Something has to keep a toy's front wheel on the acetal sleeve on which it runs. The sleeve ends in a seat 5.0 mm across and 1.4 mm long, beyond a shoulder 5.4 mm across. A 2 mm steel axle, already in place, stands 8.1 mm out of its end. Measured outward from that shoulder, the wheel's clear plastic hub ends 0.1 mm short of it, with a bore of 5.6 mm and a flat face out to 9.1 mm, and a fixed disc begins 2.5 mm beyond; the sleeve steers 5 degrees each way about an upright pin 4 mm ahead of its axis, and one side of its end then comes 0.5 mm nearer to the disc. The wheel turns at about 160 rpm and can push outward with 6 N. A child fits the piece by hand, once; 40,000 are needed a year.

A plain ring pressed up to the shoulder does this, and the shoulder, not the child's push, is to set the 0.1 mm gap beside the wheel's hub. I mould it in acetal, because the wheel's hub rubs on it dry.

The ring is 7.8 mm across, so it overlaps the hub's 5.6 mm bore by 1.1 mm all round. It is 1.4 mm thick, flush with the sleeve's end and 1.1 mm clear of the disc, or 0.4 mm at full lock, when one side of its rim comes 0.7 mm nearer. Its hole is a hexagon, 4.91 mm across flats: it grips the round seat on six lines with 0.09 mm of interference, and the corners leave it room to stretch. A cone at the mouth opens to 5.3 mm and guides it on. As drawn, that cone takes too much of the face that meets the shoulder: the shoulder is 5.43 mm across, so the ring stops on a lip only 0.06 mm wide, about 0.8 mm² in all. There 50 N makes some 60 MPa, about where acetal yields, and a hard push can eat into the gap. Before the ring is made, the cone must open to 5.1 mm only; the lip is then 0.16 mm wide, with more than twice the area. There is no undercut, so the mould just opens and shuts.

The part in build123d (millimetres):

```python
"""Hub ring. Presses on the sleeve down to its shoulder, and keeps the front wheel on it."""

import math
from build123d import *

def toward(start, distance, angle):
    return (start[0] + distance * math.cos(math.radians(angle)), start[1] + distance * math.sin(math.radians(angle)))


DRAFT = math.tan(math.radians(1))
LEAD = 0.3  # lead-in chamfer
HUB_RING_SEAT = 5.0
HUB_RING_D = 7.8
HUB_RING_T = 1.4
HUB_RING_PRESS = 0.09


def grown(outline, by):
    """A polygon with every side moved outward."""
    corners = [Vector(p) for p in outline]
    sense = math.copysign(1, sum(a.cross(b).Z for a, b in zip(corners, corners[1:] + corners[:1])))
    out = [(b - a).normalized().cross(Vector(0, 0, sense)) for a, b in zip(corners, corners[1:] + corners[:1])]
    return [tuple(p + (a + b) * by / (1 + a.dot(b)))[:2] for p, a, b in zip(corners, out[-1:] + out[:-1], out)]


def pad(outline, root, tip, mode=Mode.ADD, draft=DRAFT):
    """A prism from level root to level tip, narrowing by its draft."""
    ends = ((outline, root), (grown(outline, -abs(tip - root) * draft), tip))
    add(Solid.make_loft([Wire.make_polygon([(x, y, level) for x, y in points]) for points, level in ends], ruled=True), mode=mode)


def turned(at, profile, mode=Mode.ADD):
    """A round feature about an axis along Z; the profile is (radius, level)."""
    section = Face(Wire.make_polygon([(at[0] + r, at[1], level) for r, level in profile]))
    revolve(section, Axis((*at, 0), (0, 0, 1)), mode=mode)


def boss(at, d, tip, root, mode=Mode.ADD, draft=DRAFT):
    """A drafted cylinder, d across at level tip and wider at level root."""
    turned(at, [(0, tip), (d / 2, tip), (d / 2 + abs(root - tip) * draft, root), (0, root)], mode)


def hexagon(at, across_flats, turn=0):
    return [toward(at, across_flats / math.sqrt(3), turn + 60 * k) for k in range(6)]


with BuildPart() as ring:
    boss((0, 0), HUB_RING_D, HUB_RING_T, 0)
    pad(hexagon((0, 0), HUB_RING_SEAT - HUB_RING_PRESS), 0, HUB_RING_T, Mode.SUBTRACT, 0)
    boss((0, 0), HUB_RING_SEAT - LEAD, LEAD, 0, Mode.SUBTRACT, 1)

result = ring.part
```
